Under each of a survey drone's four lift struts, 240 a year, a plate joins the strut's plastic foot to the motor that hangs below it. About the motor's axis, the 88 mm motor has four M4 threads on a 40 mm circle at 45°, and eight 13 mm air vents on a 68 mm circle, the first at 22.5° from the sideways axis; the foot is an oval 46 mm wide and 72 mm long fore and aft, with a metal sleeve round each screw that needs a seat which doesn't creep. The motor's leads, a 6.5 mm bundle and a 2 mm one, come down slanting up to 63° from upright and enter 10 mm ahead of the axis on some struts and 10 mm behind it on others; peak torque is 5 N m, thrust 130 N, and rain reaches the plate.

A flat disc with holes is a laser job: 3 mm aluminium 5052-H32, deburred, then anodised against the rain.

The sleeves in the foot stand on this plate, and the plate on the motor, so the screws clamp metal only and the plastic can't creep under them. Torque puts 5 / (4 × 0.020) = 63 N on each screw. On 3 mm of plate that is about 5 MPa.

The disc is 88 mm across, like the motor, and repeats its eight 13 mm vents so that it doesn't choke them. The screw holes are 4.5 mm.

The leads pass a 54 × 12 mm slot, long fore and aft. It is symmetrical because the leads slant forwards on some struts and backwards on others, so one plate fits all four. At least 3.5 mm of metal remains between the vents and the rim, and about 4 mm between vents and slot.

The part in CadQuery (millimetres):

```python
"""Lift motor plate."""

import cadquery as cq

MOTOR_PLATE_T = 3
LIFT_MOTOR_D = 88
LIFT_MOTOR_BOLT_CIRCLE = 40
LIFT_MOTOR_VENTS = (68, 8, 22.5, 13)  # the base's vents: circle, count, first angle, diameter

vent_circle, vent_count, vent_start, vent_d = LIFT_MOTOR_VENTS

plate = (
    cq.Workplane("XY")
    .circle(LIFT_MOTOR_D / 2)
    .extrude(MOTOR_PLATE_T)
    .faces(">Z")
    .workplane()
    .slot2D(54, 12, 90)  # the leads
    .cutThruAll()
    .polarArray(LIFT_MOTOR_BOLT_CIRCLE / 2, 45, 360, 4)
    .hole(2 * 2.25)
    .polarArray(vent_circle / 2, vent_start, 360, vent_count)  # over the motor's vents
    .hole(vent_d)
)

result = plate
```
